This is the middle compound gear in a robot vacuum's wheel drive, 200,000 a year. Heights are from the motor's mounting face.

It turns on a fixed 2 mm steel pin, between a pad at 2.0 mm and a cover at 11.2 mm. Round the pin the cover has a groove 0.4 mm deep, 4 to 10 mm across.

- Driven by: an acetal pinion, 12 teeth, module 0.6, shift +0.3, from 6.1 to 10.9 mm, 19.2 mm away. That pinion's own wheel is 23.7 mm across and lies from 2.1 to 6.1 mm.
- Drives: an acetal gear on the opposite side, 44 teeth, module 0.8, shift -0.3, from 2.1 to 7.1 mm, 22.4 mm away.
- A boss 11.6 mm across surrounds that gear's axle from 8 mm upward.

All teeth are 20 degrees. The last gear sees 0.3 N m at worst, and this one turns at about 330 rpm.

The centre distances settle the teeth: 52 of module 0.6 on the wheel, 12 of module 0.8 on the pinion, with shifts that mirror the neighbours'. The wheel has to pass over the 44-tooth gear, so it lies from 7.4 to 10.9 mm, 0.3 mm above it. The pinion fills 2.1 to 7.4 mm and covers the whole face of the gear it drives.

Torque here is 0.3 x 12 / 44 = 0.082 N m, so the pinion's teeth carry 0.082 / 0.0048 = 17 N. On 5 mm of face, with a form factor of 0.3, that is 17 / (5 x 0.8 x 0.3) = 14 MPa. PA6 takes it, and it runs better against acetal than acetal on itself.

It is moulded in one piece. The wheel is dished to a 1.6 mm web with a 1.5 mm rim under the teeth, so that it shrinks evenly. The 2.15 mm bore runs free on the pin. The gate can sit on the top face, where its stub turns in the cover's groove.

CAD program (build123d, mm):

```python
"""Second gear."""

import math
from functools import cache
from build123d import *

DRAFT = 0.6
WHEEL_STAGES = [(0.5, 12, 46), (0.6, 12, 52), (0.8, 12, 44)]  # module, driving and driven teeth
SHIFT, BACKLASH = 0.3, 0.12  # in modules
SIDES = (-1, 1)


def sin(a):
    return math.sin(math.radians(a))


def cos(a):
    return math.cos(math.radians(a))


def disc(d, *centres, bore=0):
    with BuildSketch(mode=Mode.PRIVATE) as s:
        with Locations(*(centres or [(0, 0)])):
            Circle(d / 2)
            if bore:
                Circle(bore / 2, mode=Mode.SUBTRACT)
    return s.sketch


def prism(outline, z0, z1, taper=DRAFT, on=Plane.XY):
    """The outline at z0, extruded to z1; it narrows on the way by the draft angle."""
    solids = []
    for face in outline.faces():
        solid = Solid.extrude(face.moved(Location((0, 0, z0))), (0, 0, z1 - z0))
        if taper:
            walls = [f for f in solid.faces() if abs(f.normal_at().Z) < 0.1]
            solid = solid.draft(walls, Plane((0, 0, z0), z_dir=(0, 0, z1 - z0)), taper)
        solids.append(solid.moved(on.location))
    return solids[0] if len(solids) == 1 else Compound(solids)


def pad(outline, z0, z1, taper=DRAFT, on=Plane.XY):
    add(prism(outline, z0, z1, taper, on).solids())


def pocket(outline, z0, z1, taper=DRAFT, on=Plane.XY):
    add(prism(outline, z0, z1, taper, on).solids(), mode=Mode.SUBTRACT)


def plate(outline, z0, z1, on=Plane.XY):
    pad(outline, z0, z1, 0, on)


def pierce(outline, z0, z1, on=Plane.XY):
    pocket(outline, z0, z1, 0, on)


def tip_radius(module, count, shift):
    return module * (count / 2 + 1 + shift)


def teeth(module, count, driven):
    """An involute outline, 20 degrees. A driving gear has a tooth on +x, a driven one a gap on -x."""
    shift = -SHIFT if driven else SHIFT
    pitch = module * count / 2
    base, tip, root = pitch * cos(20), tip_radius(module, count, shift), pitch - module * (1.25 - shift)
    involute = lambda r: math.sqrt((r / base) ** 2 - 1) - math.acos(base / r)
    half = lambda r: math.degrees((math.pi / 2 + 2 * shift * math.tan(math.radians(20)) - BACKLASH / 2) / count + involute(pitch) - involute(max(r, base)))
    foot = max(base, root)
    flank = (foot, (foot + tip) / 2, tip)
    at = lambda r, a: (r * cos(a), r * sin(a), 0)
    edges = []
    for k in range(count):
        a = (k + 0.5) * 360 / count + 180 if driven else k * 360 / count
        for s in SIDES:
            edges.append(Edge.make_three_point_arc(*[at(r, a + s * half(r)) for r in flank]))
            if root < base:
                edges.append(Edge.make_line(at(root, a + s * half(root)), at(base, a + s * half(root))))
        edges.append(Edge.make_line(at(tip, a - half(tip)), at(tip, a + half(tip))))
        edges.append(Edge.make_line(at(root, a + half(root)), at(root, a + 360 / count - half(root))))
    return Face(Wire(edges))


def gear_wheel(stage, z0, z1, hub):
    """The driven wheel of a stage: a toothed rim on a thinner web."""
    module, _, count = stage
    plate(teeth(module, count, True), z0, z1)
    dish = disc(module * (count - 3.1) - 3, bore=hub)
    pierce(dish, z0, (z0 + z1) / 2 - 0.8)
    pierce(dish, (z0 + z1) / 2 + 0.8, z1)


def cluster(stages, k, wheel, pinion):
    """The wheel of stage k and the pinion of the next in one piece; wheel and pinion are their heights."""
    module, count, _ = stages[k + 1]
    with BuildPart() as gear:
        gear_wheel(stages[k], *wheel, 2 * tip_radius(module, count, SHIFT) + 0.4)
        plate(teeth(module, count, False), *pinion)
        pierce(disc(2.15), 0, 15)
    return gear.part


@cache
def make_second_gear():
    return cluster(WHEEL_STAGES, 1, (7.4, 10.9), (2.1, 7.4))


result = make_second_gear()
```
